Below the switch in a distribution box, a row is kept for modular devices. Until they are fitted, a strip must close the opening in the cover, so that no finger reaches live 230 V parts.

- The opening is 46 mm high, in a flat plastic wall 3 mm thick.
- Measured from the opening's left end, the strip covers from −1.5 to 104.1 mm. A second strip continues from there.
- That length equals six modules of 17.6 mm. The installer takes away one module at a time with a knife, and whatever remains must still hold.
- It is pressed in from the front without tools.
- The wall around the opening is flat for at least 15 mm above and below.
- Yearly need: 5,000.

What shapes this strip is that any module may be the last one left. Each therefore has its own four snap legs, two at the top and two at the bottom, 11.4 mm apart.

I mould it in flame-retardant polypropylene because the legs are short. Each is 0.9 mm thick at its root and bends by 0.3 mm over 3.2 mm as its barb passes the wall: 1.5 × 0.9 × 0.3 / 3.2² = 4.0% strain, which polypropylene takes. The barb then overlaps the opening's edge by 0.3 mm. Its catching face lies 3.2 mm under the plate, which leaves 0.2 mm of play on a 3 mm wall. With the face at exactly 3 mm, a wall that comes out 0.1 mm thicker would keep the barb jammed in the opening, and it wouldn't catch.

The plate is 1.8 mm thick and 51.5 mm high, so it laps the opening by 2.75 mm above and below. V-grooves 0.8 mm deep between modules guide the knife and leave 1 mm to cut. The length is 105.4 mm, 0.2 mm under six modules, so the next strip fits beside it. A small notch stands at the middle of each module.

The model, in build123d:

```python
"""Long blank. X = 0 is its left end, 1.5 mm left of the opening's; Y = 0 is the opening's middle, and Z = 0 the wall's front."""

from math import radians, tan
from build123d import *

CUT = Mode.SUBTRACT
WALL = 3
DRAFT, FINE_DRAFT = 1, 0.5
FINE_ROOT_R = 0.5
WINDOW = (224, 46)  # DIN 43880
MODULE = 17.6
BLANK_HEIGHT = 51.5
BLANK_THICK = 1.8
LONG_BLANK = 6
BLANK_LEG, BLANK_LEG_PITCH = 3, 11.4
BLANK_CATCH = WALL + 0.2  # from the plate to the barbs' catching faces, with play for a thicker wall


def around(middle, size):
    return middle - size / 2, middle + size / 2


def both(half):
    return -half, half


def lean(depth, draft=FINE_DRAFT):
    return depth * tan(radians(draft))


def block(x, y, z, draft=0, mode=Mode.ADD):
    """A rectangle x by y at z[0], extruded to z[1]; it narrows on the way by the draft."""
    by = lean(abs(z[1] - z[0]), draft)
    plane = Plane((sum(x) / 2, sum(y) / 2, z[0]), x_dir=(1, 0, 0), z_dir=(0, -1 if z[1] > z[0] else 1, 0))
    w, h = abs(x[1] - x[0]), abs(y[1] - y[0])
    with Locations(plane):
        Wedge(w, abs(z[1] - z[0]), h, by, by, w - by, h - by, align=(Align.CENTER, Align.MIN, Align.CENTER), mode=mode)


def prism(points, span, plane=Plane.XY, radius=0, mode=Mode.ADD):
    """A polygon on the plane, extruded over the span along the plane's normal."""
    with BuildSketch(plane.offset(span[0])) as outline:
        with BuildLine():
            Polyline(*points, close=True)
        make_face()
        if radius:
            fillet(outline.vertices(), radius)
    extrude(outline.sketch, span[1] - span[0], dir=plane.z_dir, mode=mode)


modules = LONG_BLANK

length, edge = modules * MODULE - 0.2, WINDOW[1] / 2 - 0.1
middles, root = [(k + 0.5) * MODULE for k in range(modules)], (edge - 0.9, 0)
with BuildPart() as legs:
    with BuildSketch(Plane.YZ) as hook:
        Polygon((edge, 1), (edge - 2, 1), (edge - 2, 0), root, (edge - 0.8, -WALL - 3), (edge - 0.1, -WALL - 3), (edge + 0.4, -BLANK_CATCH - 0.5), (edge + 0.4, -BLANK_CATCH), (edge, -BLANK_CATCH), align=None)
        fillet(hook.vertices().sort_by_distance(root)[0], FINE_ROOT_R)
    extrude(amount=BLANK_LEG, both=True)
    block(around(0, BLANK_LEG), both(BLANK_HEIGHT), (BLANK_THICK, -3 * WALL), DRAFT, Mode.INTERSECT)
    mirror(about=Plane.XZ)
with BuildPart() as strip:
    block((0, length), around(0, BLANK_HEIGHT), (0, BLANK_THICK))
    chamfer(strip.edges().group_by(Axis.Z)[-1], 0.5)
    for k in range(1, modules):
        prism([(k * MODULE - 0.7, BLANK_THICK), (k * MODULE, BLANK_THICK - 0.8), (k * MODULE + 0.7, BLANK_THICK)], both(BLANK_HEIGHT), Plane.XZ, mode=CUT)
    for x in middles:
        prism([(x - 0.8, BLANK_HEIGHT / 2), (x, BLANK_HEIGHT / 2 - 1), (x + 0.8, BLANK_HEIGHT / 2)], (0, BLANK_THICK), mode=CUT)
    with Locations(*[(foot, 0) for x in middles for foot in around(x, BLANK_LEG_PITCH)]):
        add(legs.part)

result = strip.part
```
